- Supports lines along the front of a steel beam on a pallet stacker.
- Datum: the beam's front face; positions along it from the shelf's left end; heights from the beam's centre line.
- Lines: two 6 mm air tubes and a 3.6 mm earth lead side by side, their middle 20 mm from the face, in bought clips. A clip reaches from 6 to 41 mm and has one M4 screw 36 mm from the face.
- A loose 7 mm cable runs beside them, 46 mm from the face.
- The beam has M6 threads at 30, 230 and 550 mm, 26 mm up. An earth terminal is screwed to it at 90 mm, same height, and must stay reachable. From 650 mm on, an 8 mm plate is bolted to the beam's face; it reaches down to 11 mm above the centre line, and from 710 mm on to 28 mm below it.
- The lines need support over about 700 mm. They weigh well under 1 kg.
- Dry, dusty hall; ten a year.

Nothing here is heavy, so the shelf is one folded angle of 2 mm galvanised sheet. It is laser cut and bent once, and the zinc saves painting.

The shelf is 695 mm long and 60 mm deep. The clips end 41 mm from the beam and the loose cable at about 50 mm, which leaves 10 mm of sheet outside it.

Only three tabs, each 24 mm wide, turn up against the beam, with 6.6 mm holes for its M6 threads. Between them the upstand is cut away, together with the last 7 mm of shelf. That leaves the beam's face bare around the earth terminal.

Two M4 blind rivet nuts, at 200 and 510 mm, hold the clips, since 2 mm sheet is too thin for a lasting thread. They are countersunk so the clips lie flat.

The part in build123d (millimetres):

```python
"""Hose shelf. Two air tubes and an earth lead are clipped to it, and a loose cable lies beside them.

x runs along the beam, and the shelf's left end lies at x = 830. The beam's front face is y = 0, with the shelf
on its -y side, and the beam's centre line lies at z = 708.
"""

from build123d import *

CLEAR = {4: 4.5, 5: 5.5, 6: 6.6, 8: 9, 10: 11, 12: 14, 14: 15.5}  # clearance holes, ISO 273 medium except for M12, which has a wider one
RIVET_NUT = {4: (6, 6.9, 10.5, 4.5, 4.7), 5: (7, 7.9, 12.5, 5.5, 5.6), 6: (9, 9.9, 14.5, 6.5, 7.2), 8: (11, 12, 17, 8, 9)}  # hole, head, length, thread, neck
HOSE_SHELF_T = 2
SHELF_X, SHELF_W, HOSE_SHELF_Z, SHELF_TABS, SHELF_SCREW_Z = (830, 1525), 60, 714, (860, 1060, 1380), 734
LINE_CLIP_SCREW = 16
SHELF_CLIPS_X = (1030, 1340)
SHELF_LINES_Y = -20
HOSE_SHELF_TOP = HOSE_SHELF_Z + HOSE_SHELF_T
UP = (0, 0, 1)
RIGHT = (1, 0, 0)
REAR = (0, 1, 0)
UNDER = (Align.CENTER, Align.CENTER, Align.MAX)
CUT = Mode.SUBTRACT


def facing(at, way, x_way=None):
    """A place whose z axis looks along way."""
    return Location(Plane(origin=at, x_dir=x_way, z_dir=way))


def block(xs, ys, zs, mode=Mode.ADD):
    """A box between two values on each axis."""
    with Locations((sum(xs) / 2, sum(ys) / 2, sum(zs) / 2)):
        Box(*(abs(b - a) for a, b in (xs, ys, zs)), mode=mode)


def about(middle, size):
    return (middle - size / 2, middle + size / 2)


def holes(points, face, d, depth):
    """Holes sunk from points on a face that looks along face."""
    with Locations(*[facing(p, face) for p in points]):
        Cylinder(d / 2, depth, align=UNDER, mode=CUT)


def nut_seats(points, face, d, wall):
    """Holes for blind rivet nuts of thread d, countersunk so that their heads lie flush."""
    hole, head = RIVET_NUT[d][:2]
    holes(points, face, hole, wall)
    with Locations(*[facing(p, face) for p in points]):
        Cone(hole / 2, head / 2, (head - hole) / 2, align=UNDER, mode=CUT)


def folded(plane, points, t, r):
    """The section of a sheet t thick that lies left of the line through points, with inside radius r."""
    line = [Vector(p) for p in points]
    ways = [(b - a).normalized() for a, b in zip(line, line[1:])]
    lefts = [Vector(-w.Y, w.X) for w in ways]
    back = [p + (a + b) * (t / (1 + a.dot(b))) for p, a, b in zip(line, lefts[:1] + lefts, lefts + lefts[-1:])]
    with BuildSketch(plane) as sketch:
        Polygon(*line, *back[::-1], align=None)
        for k in range(1, len(line) - 1):
            outer, inner = (line[k], back[k]) if ways[k - 1].cross(ways[k]).Z > 0 else (back[k], line[k])
            fillet(sketch.vertices().sort_by_distance(inner)[0], r)
            fillet(sketch.vertices().sort_by_distance(outer)[0], r + t)
    return sketch.sketch


def gaps(ends, kept):
    """What is left of the span ends between the spans kept."""
    marks = [ends[0], *[v for span in sorted(kept) for v in span], ends[1]]
    return list(zip(marks[::2], marks[1::2]))


top = SHELF_SCREW_Z + 10
with BuildPart() as part:
    extrude(folded(Plane.YZ.offset(SHELF_X[0]), [(-SHELF_W, HOSE_SHELF_Z), (0, HOSE_SHELF_Z), (0, top)], HOSE_SHELF_T, 2), SHELF_X[1] - SHELF_X[0], dir=RIGHT)
    for xs in gaps(SHELF_X, [about(x, 24) for x in SHELF_TABS]):
        block(xs, (-7, 0), (HOSE_SHELF_Z, top), CUT)
    holes([(x, 0, SHELF_SCREW_Z) for x in SHELF_TABS], REAR, CLEAR[6], HOSE_SHELF_T)
    nut_seats([(x, SHELF_LINES_Y - LINE_CLIP_SCREW, HOSE_SHELF_TOP) for x in SHELF_CLIPS_X], UP, 4, HOSE_SHELF_T)

result = part.part
```
